The carriage table of a belt slide carries 15 kg and is pulled along y with up to 184 N. From the middle of its top face, six 17 mm rollers hang at x ±31.5, y −47, 0 and 47, with their screw heads 22.8 mm down; their spacers bear on the underside at 10 mm depth. The rollers at x +31.5, y ±47 screw in directly with M5. The other four hang from bushes with a 9 mm body and a 15.8 × 3 mm head. Two belt clamps, 21 mm wide with their upper edges rounded to 2.5 mm, rise to 4.5 mm below the top; one takes a countersunk M4 at y −20, the other a button-head M4, its head 7.6 × 2.2 mm, that shifts between y −45 and −37. The payload uses M5 at x ±35, y ±17.5 and x ±20, y −50, and M4 at x ±29, y 30. End plates need M3 threads at x ±40, 6.5 mm down. We build 600 a year.

The section is constant apart from holes, so the table is a 6063-T6 extrusion, 90 mm wide, sawn to 120 mm, machined on top and anodised. That length covers the outer rollers with about 4 mm to spare at each end.

The deck is 10 mm thick, which gives the M5 threads full depth. Skirts 3 mm thick hang to 23 mm, just past the roller screws' heads, and stand 2 mm clear of the rollers at their nominal places.

A groove 21.4 mm wide and 5.5 mm deep runs the full length below. It guides the clamps with 0.2 mm at each side, and because it is open at both ends the table can roll off them while the belt is fitted. Above it 4.1 mm of deck remains, because the top is relieved by 0.4 mm there.

The shifting M4 gets a slot with 8 mm of travel and a recess 2.4 mm deep, so its head stays below the payload's face.

The part in FreeCAD (millimetres):

```python
"""Long table."""

import math
import FreeCAD as App
import Part
from FreeCAD import Vector

SIDES = (-1, 1)
DOWN = Vector(0, 0, -1)
PITCH = {3: 0.5, 4: 0.7, 5: 0.8}
CLEARANCE = {3: 3.4, 4: 4.5, 5: 5.5}
SUNK_HEAD = {3: (6.72, 2), 4: (8.96, 2.5)}  # ISO 10642: across, key
DRILL_POINT = 140
LEAD_IN, MOUTH = 0.4, 0.3  # chamfers of fits, and of small holes
EDGE_R = 0.5
ROD_X = 21
LONG_TABLE = 120
TABLE_W = 90
DECK_T = 10
SKIRT_T = 3
SKIRT_H = 23
TOP_RELIEF_W, TOP_RELIEF = 22, 0.4
TUNNEL_W, TUNNEL_H, TUNNEL_R = 21.4, 5.5, 2  # guides the belt blocks, and lets the table roll off them
ROLLER_REACH = 10.5
ROLLER_X = ROD_X + ROLLER_REACH
LONG_BASE = 47
LONG_ROLLERS = [(-1, -LONG_BASE, True), (-1, 0, True), (-1, LONG_BASE, True), (1, -LONG_BASE, False), (1, 0, True), (1, LONG_BASE, False)]  # side, y, on an eccentric
MOUNT_X, PIN_X = 35, 29
LONG_MOUNTS = [(MOUNT_X, -17.5, 5), (MOUNT_X, 17.5, 5), (20, -50, 5), (PIN_X, 30, 4)]  # x to each side, y, thread
BUSH_HEAD_D, BUSH_HEAD_H = 16, 3
BUSH_D = 9
END_SCREW_X, END_SCREW_DROP, END_SCREW_TAP = 40, 6.5, 6
ANCHOR_Y = 40  # the countersunk clamp screw, from the table's end at -y
TENSION_SLOT_Y, TENSION_SLOT_TRAVEL, TENSION_SLOT_W, TENSION_SLOT_DEEP = 19, 8, 8.4, 2.4


def point_depth(d):
    return d / 2 / math.tan(math.radians(DRILL_POINT / 2))


def drill_depth(size, depth):
    """How deep the full diameter of a blind hole's tap drill goes."""
    return depth + 1.6 * PITCH[size]


def tapped(size, depth, at, way):
    """A blind hole from at along way, tapped over depth, that ends in its drill's point."""
    core = size - PITCH[size]
    core_depth = drill_depth(size, depth)
    return [
        Part.makeCylinder(size / 2, depth, at, way),
        Part.makeCylinder(core / 2, core_depth, at, way),
        Part.makeCone(core / 2, 0, point_depth(core), at + way * core_depth, way),
    ]


def countersunk(d, head_d, depth, at):
    """A hole down from at, with a 90 degree countersink."""
    return [
        Part.makeCylinder(d / 2, depth, at, DOWN),
        Part.makeCone(head_d / 2, d / 2, (head_d - d) / 2, at, DOWN),
    ]


def slot(y, travel, width, depth):
    """A slot along y, down from z = 0."""
    r = width / 2
    low, high = y - travel / 2, y + travel / 2
    outline = Part.Wire([
        Part.LineSegment(Vector(r, low, -depth), Vector(r, high, -depth)).toShape(),
        Part.Arc(Vector(r, high, -depth), Vector(0, high + r, -depth), Vector(-r, high, -depth)).toShape(),
        Part.LineSegment(Vector(-r, high, -depth), Vector(-r, low, -depth)).toShape(),
        Part.Arc(Vector(-r, low, -depth), Vector(0, low - r, -depth), Vector(r, low, -depth)).toShape(),
    ])
    return Part.Face(outline).extrude(Vector(0, 0, depth))


def centred_box(width, length, height, z):
    """A box centred on x and y, with its underside at z."""
    return Part.makeBox(width, length, height, Vector(-width / 2, -length / 2, z))


def table_body(length):
    body = centred_box(TABLE_W, length, SKIRT_H, -SKIRT_H)
    body = body.cut(centred_box(TABLE_W - 2 * SKIRT_T, length, SKIRT_H - DECK_T, -SKIRT_H))
    body = body.cut(centred_box(TUNNEL_W, length, TUNNEL_H, -DECK_T)).removeSplitter()

    # the edges along the table are the ones centred on y = 0
    tunnel_top = TUNNEL_H - DECK_T
    along = [e for e in body.Edges if abs(e.CenterOfMass.y) < 0.01]
    body = body.makeFillet(EDGE_R, [e for e in along if abs(e.CenterOfMass.z - tunnel_top) > 0.01])
    along = [e for e in body.Edges if abs(e.CenterOfMass.y) < 0.01]
    body = body.makeFillet(TUNNEL_R, [e for e in along if abs(e.CenterOfMass.z - tunnel_top) < 0.01])

    return body.cut(centred_box(TOP_RELIEF_W, length, TOP_RELIEF, -TOP_RELIEF))


def table_studs(rollers):
    return [(s * ROLLER_X, y) for s, y, eccentric in rollers if not eccentric]


def table_threads(rollers, mounts):
    """x, y and size of each thread through the deck."""
    return [(s * x, y, size) for x, y, size in mounts for s in SIDES] + [(x, y, 5) for x, y in table_studs(rollers)]


def table_bushes(rollers):
    return [(s * ROLLER_X, y) for s, y, eccentric in rollers if eccentric]


length = LONG_TABLE
rollers = LONG_ROLLERS
mounts = LONG_MOUNTS

end = -length / 2
part = table_body(length)

holes = []
for x, y, size in table_threads(rollers, mounts):
    holes += countersunk(size, size + 2 * MOUTH, DECK_T, Vector(x, y, 0))
for x, y in table_studs(rollers):
    holes.append(Part.makeCone(2.5 + MOUTH, 2.5, MOUTH, Vector(x, y, -DECK_T)))
for x, y in table_bushes(rollers):
    holes.append(Part.makeCylinder(BUSH_D / 2, DECK_T, Vector(x, y, 0), DOWN))
    holes.append(Part.makeCylinder(BUSH_HEAD_D / 2, BUSH_HEAD_H, Vector(x, y, 0), DOWN))
    holes.append(Part.makeCone(BUSH_D / 2 + LEAD_IN, BUSH_D / 2, LEAD_IN, Vector(x, y, -BUSH_HEAD_H), DOWN))
holes += countersunk(CLEARANCE[4], SUNK_HEAD[4][0], DECK_T, Vector(0, end + ANCHOR_Y, -TOP_RELIEF))
for width, depth in ((TENSION_SLOT_W, TENSION_SLOT_DEEP), (CLEARANCE[4], DECK_T)):
    holes.append(slot(end + TENSION_SLOT_Y, TENSION_SLOT_TRAVEL, width, depth))
for s in SIDES:
    for way in SIDES:
        at = Vector(s * END_SCREW_X, way * length / 2, -END_SCREW_DROP)
        holes += tapped(3, END_SCREW_TAP, at, Vector(0, -way, 0))

for hole in holes:
    part = part.cut(hole)

result = part.removeSplitter()
Part.show(result)
```
